A plastic arc-quenching sleeve leads the copper contact pin of a 15 kV connector into its bushing. It needs a backbone that ties it to the pin.

Measure from the pin's metal end, positive outwards. The pin has a bore 6.1 mm across and 13 mm deep, and a 2 mm spring pin crosses it 6 mm inside. The sleeve is 12.7 mm across and 47 mm long; it is formed round the backbone and must not slide off when the connector is pulled. A badly aimed thrust puts 50 N sideways on the sleeve's tip. The tip must stay covered, and the full 14.4 kV can stand along the length, so nothing here may conduct. We need 200,000 a year.

Strength without conductivity leads to glass fibre. Pultruded rod has its fibres along the axis, where bending needs them, and 6 mm is a stock size that only has to be sawn and drilled.

At the metal's end the knock gives 50 × 47 = 2,350 N mm. On a section modulus of 21 mm³ that is about 110 MPa, modest for this rod. The cross holes 6 mm to either side of that point are weaker and should be tested.

The rod is 55.5 mm long: 12 mm in the pin, with 0.05 mm of glue room a side, and 43.5 mm in the sleeve, which leaves 3.5 mm of cover at the tip. Three 2.5 mm cross holes do the locking. One passes the spring pin with clearance; the other two, 6 and 34 mm out, fill with the sleeve's plastic.

The model, in OpenSCAD:

```openscad
// Follower core: the backbone of the sleeve. It lies along y, positive outwards, and the contact pin's metal end is at y = 104.

$fn = 96;

PROBE_Y = 104;
TIP_Y = 151;
CORE_D = 6;
CORE_IN = 12;
CORE_COVER = 3.5;
PIN_Y = 98;
CORE_HOLE = 2.5;  // the spring pin passes one hole; the sleeve keys into the others
PEG_YS = [110, 138];

eps = 0.1;

module core() {
    difference() {
        translate([0, PROBE_Y - CORE_IN, 0])
            rotate([-90, 0, 0])
                cylinder(d = CORE_D, h = TIP_Y - CORE_COVER - PROBE_Y + CORE_IN);
        for (y = concat([PIN_Y], PEG_YS))
            translate([0, y, 0])
                cylinder(d = CORE_HOLE, h = CORE_D + 2 * eps, center = true);
    }
}

core();
```
